- Swinging conductor of one breaker pole: it carries 80 A to the contact and opens the circuit, over 10,000 operations.
- Datum: pivot axis, contacts closed; x toward the contact, z up.
- Pivot: 3 mm steel pin.
- Moving contact tip: 7 x 5 mm, below the arm, centred on x 18.5, top face at z -5.
- Contact spring: 5.6 mm outside, pushes up at x -8 with 26 N when closed. With the contacts open, the arm sits 10° tip-down against the spring's axis.
- Two 10 mm² braids: one on each side of the arm, near x -13.5.
- Crossbar: the arm swings in a slot 3.3 mm wide at its narrowest.
- On a fault, magnetic force throws the arm open before the mechanism moves.
- Three per breaker, so 300,000 a year.

Current and a narrow slot set the section. The arm is copper ETP, 3 mm thick to run free in the 3.3 mm slot. It is a flat blank, stamped and silver plated.

Toward the contact it is 7.7 mm deep: 80/23 = 3.5 A/mm². The 3.1 mm pivot hole would weaken it, so the top edge rises to about 4 mm above the axis there. That leaves about 18 mm², or 4.4 A/mm² over a short length.

The spring's 26 N at 8 mm gives 26 x 8/18.5 = 11 N at the contact. The spring's seat under the tail slopes by 10°, so it lies square on the spring when the contacts are open.

The tail runs 14 mm behind the pin, and its flat sides, 6.4 mm deep at the end, take a braid each. The underside at z -5 is straight along the front and gives the contact tip a flat brazing face.

CAD program (FreeCAD, mm):

```python
"""Contact arm."""

import FreeCAD as App
import Part
from FreeCAD import Vector
from math import cos, radians, sin, tan

CRANK = (18, 7)
WIPE = 10
ARM_T = 3
TAIL_D = 3
PLAY = 0.1
POCKET = (10, -7.8)
ARM_UNDER = -5
ARM_TAIL = -14


def turn(p, angle, about=(0, 0)):
    x, z, a = p[0] - about[0], p[1] - about[1], radians(angle)
    return about[0] + x * cos(a) + z * sin(a), about[1] - x * sin(a) + z * cos(a)


CONTACT_SPRING = (0.8, 5.6, 4.5, 12.3, 10.6)
ARM_SEAT = [turn((x, POCKET[1] + CONTACT_SPRING[4] - CRANK[1]), -WIPE) for x in (-11.5, -5)]  # square to the contact spring
ARM_OUTLINE = [(ARM_TAIL, ARM_UNDER, 1), *[(*p, 2) for p in ARM_SEAT], (22.2, ARM_UNDER, 0.4), (23.2, 2.7, 2), (8, 2.7, 4), (0, 4.3, 4), (-7, 1.4, 4), (ARM_TAIL, 1.4, 1.5)]


def sketch(corners, y):
    """A face at y, with each corner (x, z, radius) rounded."""
    points = [Vector(x, y, z) for x, z, r in corners]
    arcs = []
    for i, (x, z, r) in enumerate(corners):
        p = points[i]
        u = (points[i - 1] - p).normalize()
        v = (points[(i + 1) % len(points)] - p).normalize()
        half = u.getAngle(v) / 2
        reach = r / tan(half)
        middle = p + (u + v).normalize() * (r / sin(half) - r)
        arcs.append((p + u * reach, middle, p + v * reach))
    edges = []
    for i, (start, middle, end) in enumerate(arcs):
        edges.append(Part.LineSegment(arcs[i - 1][2], start).toShape())
        edges.append(Part.Arc(start, middle, end).toShape())
    return Part.Face(Part.Wire(edges))


def across(corners, width, holes=()):
    """A side view (x, z), extruded both ways from y = 0."""
    body = sketch(corners, -width / 2).extrude(Vector(0, width, 0))
    for x, z, d in holes:
        body = body.cut(Part.makeCylinder(d / 2, width, Vector(x, -width / 2, z), Vector(0, 1, 0)))
    return body


corners = ARM_OUTLINE
t = ARM_T
holes = [(0, 0, TAIL_D + PLAY)]

result = across(corners, t, holes)
Part.show(result)
```
